This 3,500 mm beam carries the second guide rail of a robot track. Measure from its mid-length, centre line and underside. The rail is 23 wide, lies 10 inboard of the centre line with its base 171 up, and has an M6 screw every 30 mm. Feet stand at ±452.5 and ±1,357.5, with side blocks 120 apart that take M8 screws 30 up. Cross ties inside, and brackets and switches outside, need M8 fixings 30 and 130 up at places set during assembly. Each end plate has four M16 screws, at ±26 across and 30 and 130 up. An earth screw, M6, enters the outer side at 20 along, 60 up. Up to 4.4 kN rolls along the rail among chips and coolant mist. 150 a year.

So many fixings at places not known beforehand ask for slots along the whole length, so this is an extrusion in 6063-T6; 525 m a year pays for a die. Four side slots and three top slots are 10 wide for M8 nuts or nut strips. Four 14 mm ports run through the section, and their ends are tapped M16, 34 deep. Side and bottom walls are 10 mm, and 8 mm webs at 30, 80 and 130 up tie the sides together. The section has about 27.6 million mm⁴, so 4.4 kN midway between feet 905 apart bends it 0.04 mm. The rail's seat stands 1 mm proud, so only a 23 mm strip has to be milled flat. It has no shoulder, because the carriage sets this rail parallel to the other one. The earth thread goes through plain 10 mm wall, between a slot and the middle web.

The model, in build123d:

```python
"""Beam. It has no shoulder: the carriage sets the second rail parallel."""

import functools
from build123d import *

SIDES = (-1, 1)
TAP_DRILL = {4: 3.3, 5: 4.2, 6: 5, 8: 6.8, 10: 8.5, 12: 10.2, 16: 14, 24: 22}
BEAM_L, BEAM_W, BEAM_H = 3500, 120, 170
BEAM_WALL, BEAM_WEB, BEAM_CORNER = 10, 8, 2  # inner section
SLOT_W, SLOT_LIP, SLOT_DEEP, SLOT_ROOM = 10, 4.5, 13.5, 17  # slot 10 for T-slot nuts
SLOT_HEIGHTS = (30, 130)
RACK_SLOT, RAIL_SLOT, SPARE_SLOT = 40, -10, -42  # top slots, outward from the beam's centre; this beam carries no rack, and uses only the rail's slot
PORT_X, PORT_THREAD, PORT_TAP = 26, 16, 34  # screw ports, level with the side slots
LAND_W, LAND_H = 23, 1  # raised seat of the rail
BOND_Y, BOND_UP = 20, 60  # the frame's earth screw, in the outer wall
RAIL_W = 23
RAIL_EDGE = RAIL_SLOT - RAIL_W / 2
PLAIN_SEATS = ((RAIL_EDGE, 0, 0),)
HIGH = (Align.CENTER, Align.CENTER, Align.MAX)


def facing(at, way):
    """A place whose z points the given way."""
    return Plane(at, z_dir=way).location


def t_slot(opening, lip, room, deep):
    """A T-slot's section, opening toward +y at the origin."""
    with BuildSketch() as s:
        Rectangle(opening, 2 * lip)
        with Locations((0, -lip)):
            Rectangle(room, deep - lip, align=(Align.CENTER, Align.MAX))
    return s.sketch


@functools.cache
def beam_section(seats, stock):
    """x outward, y up from the underside; stock: what the extrusion has on its seats and shoulders."""
    top_wall = SLOT_DEEP + BEAM_WALL / 2
    ports = [(s * PORT_X, h) for s in SIDES for h in SLOT_HEIGHTS]
    with BuildSketch() as room:
        with Locations((0, BEAM_WALL)):
            Rectangle(BEAM_W - 2 * BEAM_WALL, BEAM_H - BEAM_WALL - top_wall, align=(Align.CENTER, Align.MIN))
        with Locations(*[(0, h) for h in (*SLOT_HEIGHTS, sum(SLOT_HEIGHTS) / 2)]):
            Rectangle(BEAM_W, BEAM_WEB, mode=Mode.SUBTRACT)
        with Locations(*[(s * BEAM_W / 2, h) for s in SIDES for h in SLOT_HEIGHTS]):
            RectangleRounded(2 * top_wall, SLOT_ROOM + BEAM_WALL, BEAM_CORNER, mode=Mode.SUBTRACT)
        with Locations(*ports):
            Circle(TAP_DRILL[PORT_THREAD] / 2 + BEAM_WALL / 2 + 1, mode=Mode.SUBTRACT)
        with Locations(*[(s * (PORT_X + BEAM_W / 2) / 2, h) for s in SIDES for h in SLOT_HEIGHTS]):
            Rectangle(BEAM_W / 2 - PORT_X, 2 * BEAM_WEB, mode=Mode.SUBTRACT)
    with BuildSketch() as s:
        RectangleRounded(BEAM_W, BEAM_H, BEAM_CORNER, align=(Align.CENTER, Align.MIN))
        for edge, width, height in seats:
            with Locations((edge, BEAM_H)):
                Rectangle(LAND_W, LAND_H + stock, align=Align.MIN)
            if width:
                with Locations((edge - width, BEAM_H)):
                    Rectangle(width + stock, height, align=Align.MIN)
        add(room.sketch, mode=Mode.SUBTRACT)
        with Locations(*ports):
            Circle(TAP_DRILL[PORT_THREAD] / 2, mode=Mode.SUBTRACT)
        with Locations(*[Location((x, BEAM_H), 0) for x in (RACK_SLOT, RAIL_SLOT, SPARE_SLOT)], *[Location((side * BEAM_W / 2, h), -90 * side) for side in SIDES for h in SLOT_HEIGHTS]):
            add(t_slot(SLOT_W, SLOT_LIP, SLOT_ROOM, SLOT_DEEP), mode=Mode.SUBTRACT)
    return s.sketch


def finished_beam(seats):
    with BuildPart() as p:
        extrude(Plane.XZ * beam_section(seats, 0), BEAM_L / 2, both=True)
        with Locations(*[facing((s * PORT_X, end * BEAM_L / 2, h), (0, end, 0)) for s in SIDES for h in SLOT_HEIGHTS for end in SIDES]):
            Cylinder(PORT_THREAD / 2, PORT_TAP, align=HIGH, mode=Mode.SUBTRACT)
    return p.part


with BuildPart() as p:
    add(finished_beam(PLAIN_SEATS))
    with Locations(facing((BEAM_W / 2, BOND_Y, BOND_UP), (1, 0, 0))):
        Hole(6 / 2, BEAM_WALL)

result = p.part
```
